A small gearbox drives a belt inside a robot's arm. Design the plate that carries it and lets the fitter set the belt's tension.

Datum is the gearbox's axis in mid-travel; the belt pulls toward +x. The gearbox stands on the plate, shaft down, with a 42 mm square frame, a 35 mm pilot 3 mm long and four M4 threads on a 50 mm circle at 45°. Below are pads, milled within 58 mm along x and 96 across, with M4 threads at x = ±11, y = ±38. Two more pads of the same height, round and 13 mm across, stand at x = -16, y = ±30. Between the pads the room below is 7 mm deep: up to 23 mm either side of the axis, and ahead of x = -9 up to 31 mm. The plate needs 5 mm of travel along x.

The belt is set to 140 N a strand, and its middle runs 16.5 mm below the plate's underside. The fitter has a spring gauge with hooks. Oil-free, dry air. We build 1,000 a year.

Two strands at 140 N pull the gearbox with 280 N. At 16.5 mm below the plate that is a tilt of only 4.6 N m, so a flat 4 mm plate of S235 will do. The gearbox's screws come from below, and their 4 mm heads fit the 7 mm of room there.

Four slots, 5 mm wide with 5 mm of travel, lie along the belt's pull. They let the plate move without turning much, and the screws lock it by friction. At 50 x 90 mm it stays within the milled area at both ends of its travel.

Two 5 mm eyes, one on each side of the axis, take the gauge's hooks. They lie at x = 5, y = ±27, where there is 7 mm of room below. Near the rear edge, at x = -18, they would lie wholly over the two round pads, and no hook could pass through the plate. Pulled evenly, the plate moves straight back, and the gauge shows the pull of both strands together.

The pilot's hole is 35.4 mm and the gearbox's holes are 4.5 mm. The belt's setting takes up their play, so laser cutting finishes the part, apart from zinc plating.

The part in build123d (millimetres):

```python
"""J4 motor plate."""

import math
from collections import namedtuple
from build123d import *

CLEARANCE = {3: 3.4, 4: 4.5, 5: 5.5, 6: 6.6, 8: 9}
PLATE = 4


def polar(d, angles, x=0):
    return [(x + d / 2 * math.cos(math.radians(a)), d / 2 * math.sin(math.radians(a))) for a in angles]


def bolt_circle(d, count, start=0, x=0):
    return polar(d, [start + 360 * k / count for k in range(count)], x)


def both_sides(*points):
    return [(x, side * y) for x, y in points for side in (1, -1)]


Gearbox = namedtuple("Gearbox", "ratio frame pilot pcd screw shaft shaft_l length key key_l")
GEARBOX = Gearbox(20, 42, 35, 50, 4, 13, 26, 68, 5, 16)


def motor_holes(motor):
    return bolt_circle(motor.pcd, 4 if motor.frame > 40 else 2, 45)


SLOT_TRAVEL = 5
SLOT_WIDTH = 5
EYE_D = 5
J4_PLATE, J4_SLOTS, J4_EYES = (50, 90), both_sides((-11, 38), (11, 38)), both_sides((5, 27))  # the eyes lie ahead of the round pads, so that a hook can pass through
UP = (Align.CENTER, Align.CENTER, Align.MIN)


def boss(d, z0, z1, at=((0, 0),), mode=Mode.ADD, on=Plane.XY):
    """Round bosses between two heights over a plane."""
    with Locations(*[on.location * Pos(x, y, min(z0, z1)) for x, y in at]):
        Cylinder(d / 2, abs(z1 - z0), align=UP, mode=mode)


def bore(d, z0, z1, at=((0, 0),), on=Plane.XY):
    boss(d, z0, z1, at, Mode.SUBTRACT, on)


def rounded(length, width, r, at=(0, 0)):
    with BuildSketch() as plan:
        with Locations(at):
            RectangleRounded(length, width, r)
    return plan.sketch


def prism(outline, z0, z1, mode=Mode.ADD, on=Plane.XY):
    extrude(outline.moved(on.location * Pos(0, 0, z0)), amount=z1 - z0, dir=on.z_dir, mode=mode)


unit = GEARBOX
hole_d = CLEARANCE[GEARBOX.screw]
size = J4_PLATE
thickness = PLATE
slots = J4_SLOTS
eyes = J4_EYES

with BuildPart() as plate:
    prism(rounded(*size, 9), 0, thickness)
    bore(unit.pilot + 0.4, 0, thickness)
    bore(hole_d, 0, thickness, motor_holes(unit))
    bore(EYE_D, 0, thickness, eyes)
    with BuildSketch():
        with Locations(*slots):
            SlotCenterToCenter(SLOT_TRAVEL, SLOT_WIDTH)
    extrude(amount=thickness, mode=Mode.SUBTRACT)

result = plate.part
```
